Air leaks between a robot vacuum's suction duct and its chassis would cost cleaning power, so the joint needs a seal. The duct is under about 1 kPa of suction.

Both neighbours are moulded walls that face each other edge to edge with a gap of 1.05 mm. The duct's edge is 2 mm thick and the chassis's, which is drafted, 1.7 mm; just behind the corners at (±45, 105.4) they thin to 1.3 mm and 1.0 mm. Their common outer outline, in mm from the body's centre with y to the tail, is: (±45, 97.4), (±45, 105.4) rounded to 6, and (±18, 154) rounded to 14. Two screws on the duct's flanks draw it down onto stops, so the gap is fixed but may vary by a few tenths.

The seal is laid on the chassis by hand before the duct goes on. It sees dust and room temperature, and 50,000 are needed a year.

Moulded edges are never quite flat, and only two screws hold the duct. The seal must therefore give easily, and soft foam does so without bowing the duct.

It is 1.5 mm thick and is squeezed to 1.05 mm, or 70%. If the gap opens by 0.3 mm the foam still touches both walls.

The ring follows the walls' outline but is wider than they are. Along the front and the rear it passes the duct's edge by 0.5 mm outside and 0.7 mm inside, 3.2 mm in all. On the slanting flanks it narrows toward the front, to about 2 mm just behind the corners at (±45, 105.4), where it passes the duct's edge by only 0.3 mm outside and 0.4 mm inside. A ring laid up to 0.3 mm askew by hand still covers the edges whole; at 0.5 mm it still lies on 0.9 mm of both at the narrowest place.

It is cut from sheet in one piece on a steel-rule die, about 91 × 58 mm overall. A closed ring has no butt joint to leak, as a strip laid round the corners would. Glue holds it on the chassis while the duct is lowered.

The model, in build123d:

```python
"""Duct gasket."""

import math
from build123d import *

DRAFT = 1
BIN_Y2 = 97
BIN_Z1 = 69
BIN_DRAFT = 2
OUTLET_X = 40
GASKET_W = 4
GASKET_T = 3
THIN_GASKET = 1.5
SQUEEZED = 0.7
DUCT_Z0 = 20
DUCT_R = 22
FAN_Y = 133


def tan(degrees):
    return math.tan(math.radians(degrees))


def outline(*corners):
    """A polygon; a third number rounds that corner."""
    area = sum(a[0] * b[1] - a[1] * b[0] for a, b in zip(corners, corners[1:] + corners[:1]))
    face = Face(Wire.make_polygon([c[:2] for c in corners[::1 if area > 0 else -1]]))
    for x, y, r in (c for c in corners if len(c) == 3 and c[2]):
        face = face.fillet_2d(r, [face.vertices().sort_by_distance((x, y, 0))[0]])
    return face


def faces_of(shapes):
    return [f for s in (shapes if isinstance(shapes, (list, tuple)) else [shapes]) for f in s.faces()]


def prisms(shapes, start, end, draft=DRAFT, plane=Plane.XY):
    """Outlines drawn at start and extruded to end, narrowing on the way by the draft."""
    solids = []
    for face in faces_of(shapes):
        solid = Solid.extrude(Pos(0, 0, start) * face, (0, 0, end - start))
        if draft:
            walls = [f for f in solid.faces() if abs(f.normal_at().Z) < 0.5]
            solid = solid.draft(walls, Plane((0, 0, start), z_dir=(0, 0, end - start)), draft)
        solids.append(plane.location * solid)
    return solids


def pad(*sizes, **more):
    add(prisms(*sizes, **more))


def duct_corners(inset):
    front = bin_back(DUCT_Z0) + GASKET_T * SQUEEZED + inset
    half = OUTLET_X + GASKET_W + 1 - inset
    right = [(half, front), (half, front + 8 - inset / 2, 6), (DUCT_R - 4 - inset * 0.6, FAN_Y + DUCT_R - 1 - inset, 14 - inset)]
    return right + [(-x, *rest) for x, *rest in right[::-1]]


def bin_back(z):
    return BIN_Y2 - (BIN_Z1 - z) * tan(BIN_DRAFT)


def duct_gasket_corners():
    return duct_corners(-0.5), duct_corners(2.7)


outside, inside = duct_gasket_corners()
with BuildPart() as gasket:
    pad(outline(*outside) - outline(*inside), 0, THIN_GASKET, 0)

result = gasket.part
```
